- The backbone of one side's running gear on a tracked vehicle. Two per vehicle, 24 a year; mud and water.
- Datum: y along the vehicle, z above ground, x from the belt's middle. The frame's middle is at z 278.
- Arms hold it to the hull at y -455, -70 and 350.
- The idler's carrier, 41.2 wide and 81.2 high, slides in its front end and is held by a 10 mm cross bolt at y -510.
- Three spring struts, 36 mm across, enter from below at y -395, 0 and 424. Each is pinned at z 307 by 14 mm sleeves and pushes up with 3 kN at worst.
- Roller blocks are screwed with M6 into 10 mm pads, which are welded on top at y -211, -145, 224 and 290; the frame's holes there only continue the pads'. The rear block, 30 wide, dips 7 mm below z 323 at y 257.
- A blow on the idler pushes back with 9 kN at y -490, z 344.
- Room: 66 mm between wheel discs, and 60 mm between the top rollers' discs, which reach down beside the frame to z 293; the sprocket starts at y 513.

A box tube does two jobs here: it is the beam, and its inside is the slide for the carrier. I use 6061-T6, 50 x 90 x 4 mm. Its 42 x 82 mm bore leaves the carrier 0.4 mm a side, and its width leaves 8 mm to each wheel disc and 5 mm to each roller disc. An extruded tube's tolerances and the pull of the welds can use up those 0.4 mm, so the bore is measured after welding and the carrier milled 0.8 mm smaller. It is sawn to 1,080 mm and ends 23 mm before the sprocket.

The blow acts 66 mm above the middle, so it bends the tube with 9,000 x 66 = 594 N m. Even if all of that reached a section weakened by a strut slot, bending and thrust would add up to about 50 MPa. That is acceptable for 6061 softened by welding.

The three slots below are 38 mm wide, which passes the springs, and 56 mm long, so that the struts can swing. Their corners have 6 mm radii. A 32 x 40 mm window on top takes the rear roller block. Cross holes for strut sleeves and stop bolt are drilled in a jig.

CAD program (CadQuery, mm):

```python
"""Track frame."""

import cadquery as cq

BOGIE_PIN_Y = 400  # only fills a place in ARMS, of which the frame uses the middle figure, the strut's y
ROLLER_Y = (-178, 257)
FRAME_W, FRAME_H, FRAME_WALL, FRAME_R, FRAME_Z, FRAME_Y = 50, 90, 4, 6, 278, (-590, 490)
FRAME_TOP, FRAME_BOTTOM = FRAME_Z + FRAME_H / 2, FRAME_Z - FRAME_H / 2
STRUT_SLOT, ROLLER_WINDOW, WINDOW_R = (38, 56), (32, 40), 6
ROLLER_SCREW_PITCH = 66
ARMS = {"Front": (-527, -395, -BOGIE_PIN_Y), "Middle": (-165, 0, 0), "Rear": (205, 424, BOGIE_PIN_Y)}
STRUT_TOP_Z = 307
COLLET_D = 14
STOP_BOLT_Y = -510
STOP_SLOT_W = 10.5
ROLLER_SCREW_Y = [y + s * ROLLER_SCREW_PITCH / 2 for y in ROLLER_Y for s in (-1, 1)]


def rounded_bar(width, height, radius):
    return (
        cq.Workplane("XZ", origin=(0, FRAME_Y[1], FRAME_Z))
        .rect(width, height)
        .extrude(FRAME_Y[1] - FRAME_Y[0])
        .edges("|Y")
        .fillet(radius)
    )


def windows(points, size, radius, z):
    return (
        cq.Workplane("XY", origin=(0, 0, z))
        .pushPoints(points)
        .box(*size, FRAME_R, centered=(True, True, False))
        .edges("|Z")
        .fillet(radius)
    )


def cross_holes(points, diameter):
    return cq.Workplane("YZ").pushPoints(points).circle(diameter / 2).extrude(FRAME_W, both=True)


frame = rounded_bar(FRAME_W, FRAME_H, FRAME_R).cut(
    rounded_bar(FRAME_W - 2 * FRAME_WALL, FRAME_H - 2 * FRAME_WALL, FRAME_R - FRAME_WALL)
)
frame = frame.cut(windows([(0, strut) for _, strut, _ in ARMS.values()], STRUT_SLOT, WINDOW_R, FRAME_BOTTOM))
frame = frame.cut(windows([(0, ROLLER_Y[1])], ROLLER_WINDOW, WINDOW_R / 2, FRAME_TOP - FRAME_R))
frame = frame.cut(
    cq.Workplane("XY", origin=(0, 0, FRAME_TOP))
    .pushPoints([(0, y) for y in ROLLER_SCREW_Y])
    .circle(6 / 2)
    .extrude(-FRAME_R)
)
frame = frame.cut(cross_holes([(strut, STRUT_TOP_Z) for _, strut, _ in ARMS.values()], COLLET_D))
frame = frame.cut(cross_holes([(STOP_BOLT_Y, FRAME_Z)], STOP_SLOT_W))

result = frame
```
